- A stylist turns this by thumb and finger to set the blade tension of hair scissors. No tool; the setting must be felt and must hold.
- Datum: the dial's underside, on the screw axis.
- Screw: M3 x 0.35, entering 3.3 mm as set and 3.6 mm when tightest.
- Leaf spring below: does not turn. It pushes up through two round pips of 0.8 mm radius, 0.3 mm high, 3 mm either side of the axis, with 16 N as set and 28 N at most.
- The top faces the client and should sparkle. The trade's SS6 glass stones are 1.9 mm across with 90 degree pointed backs.
- Room above the underside, in the pouch: 8.5 mm.
- Hands, oil and disinfectant.
- 5,000 a year.

Brass turns, taps and mills quickly, and 8 µm of nickel protects it. At 10.5 mm across, the rim gives finger and thumb a grip, and the underside tapers to an 8 mm hub.

Under the hub, 24 conical notches stand side by side at 3 mm radius, so the dial cannot rest between two. Each is 0.75 mm wide with 30 degree flanks, and a pip drops in by 0.09 mm. At 16 N, with friction, a click takes roughly 16 × 3 × 0.8 = 38 N mm, easy for fingers. Each 15 degree step moves the dial 0.015 mm.

The thread is blind, so the top is free for stones. It is tapped 4 mm deep with a bottoming tap, and its 2.65 mm hole is finished with a flat-bottomed drill at 4.55 mm, which leaves 0.39 mm under the middle stone's seat. An ordinary drill won't do for the full depth: its 118 degree point is 0.8 mm long and would break into that seat. Nineteen stones in rows of 1, 6 and 12 fill the slightly domed top. They are glued into conical seats and sunk to the girdle, which protects their edges. With the stones' crowns the height is about 6.3 mm.

The part in CadQuery (millimetres):

```python
"""Tension dial. A blind thumb nut with click notches underneath and stone seats on top. Its knurled rim is drawn plain"""

import math
import cadquery as cq

PIVOT_THREAD = 3
PIVOT_PITCH = 0.35
CLICK_R = 3
DIAL_D = 10.5
DIAL_H, DIAL_DOME = 5.9, 0.35
HUB_D, HUB_H = 8, 2
NOTCHES, NOTCH_D, NOTCH_FLANK = 24, 0.75, 30  # side by side, so that the dial can't rest between two
NOTCH_DEPTH = NOTCH_D / 2 * math.tan(math.radians(NOTCH_FLANK))
DIAL_TAP = 4
DIAL_DRILL = 4.55
STONE_D = 1.9
STONE_ROWS = [(0, 1, 0), (2.05, 6, 0), (4, 12, 15)]  # radius, count, first angle
DOME_R = ((DIAL_D / 2) ** 2 + DIAL_DOME**2) / (2 * DIAL_DOME)
DIAL_SEAM, SEAT_SEAM = 10, 75


def stone_seats():
    """The bottom of each stone's seat: the girdle's outer side is flush with the dial's dome."""
    return [cq.Location((0, 0, DIAL_H - STONE_D / 2 - DOME_R + math.sqrt(DOME_R**2 - (r + STONE_D / 2) ** 2)))
            * cq.Location((0, 0, 0), (0, 0, 1), first + i * 360 / count) * cq.Location((r, 0, 0))
            for r, count, first in STONE_ROWS for i in range(count)]


def pavilion(d=STONE_D):
    """The 90 degree back of a stone, or its seat, standing on its point."""
    return (
        cq.Workplane("XZ")
        .polyline([(0, 0), (d / 2, d / 2), (0, d / 2)])
        .close()
        .revolve(360, (0, 0, 0), (0, 1, 0))
        .rotate((0, 0, 0), (0, 0, 1), SEAT_SEAM)
    )


r, seat = DIAL_D / 2, pavilion(STONE_D + 2 * DIAL_DOME).solids().val()
notch = cq.Solid.makeCone(NOTCH_D / 2, 0, NOTCH_DEPTH)
dial = (
    cq.Workplane("XZ")
    .moveTo(0, 0)
    .lineTo(HUB_D / 2, 0)
    .lineTo(r, HUB_H)
    .lineTo(r, DIAL_H - DIAL_DOME)
    .threePointArc((r / 2, DIAL_H - DOME_R + math.sqrt(DOME_R**2 - (r / 2) ** 2)), (0, DIAL_H))
    .close()
    .revolve(360, (0, 0, 0), (0, 1, 0))
    .rotate((0, 0, 0), (0, 0, 1), DIAL_SEAM)
    .faces("<Z")
    .workplane(origin=(0, 0, 0))
    .cboreHole(PIVOT_THREAD - PIVOT_PITCH, PIVOT_THREAD, DIAL_TAP, DIAL_DRILL)
)
dial = dial.cut(
    cq.Workplane("XY").polarArray(CLICK_R, 0, 360, NOTCHES).eachpoint(lambda loc: notch.moved(loc))
)
for place in stone_seats():
    dial = dial.cut(cq.Workplane(obj=seat.moved(place)), clean=False)

result = dial
```
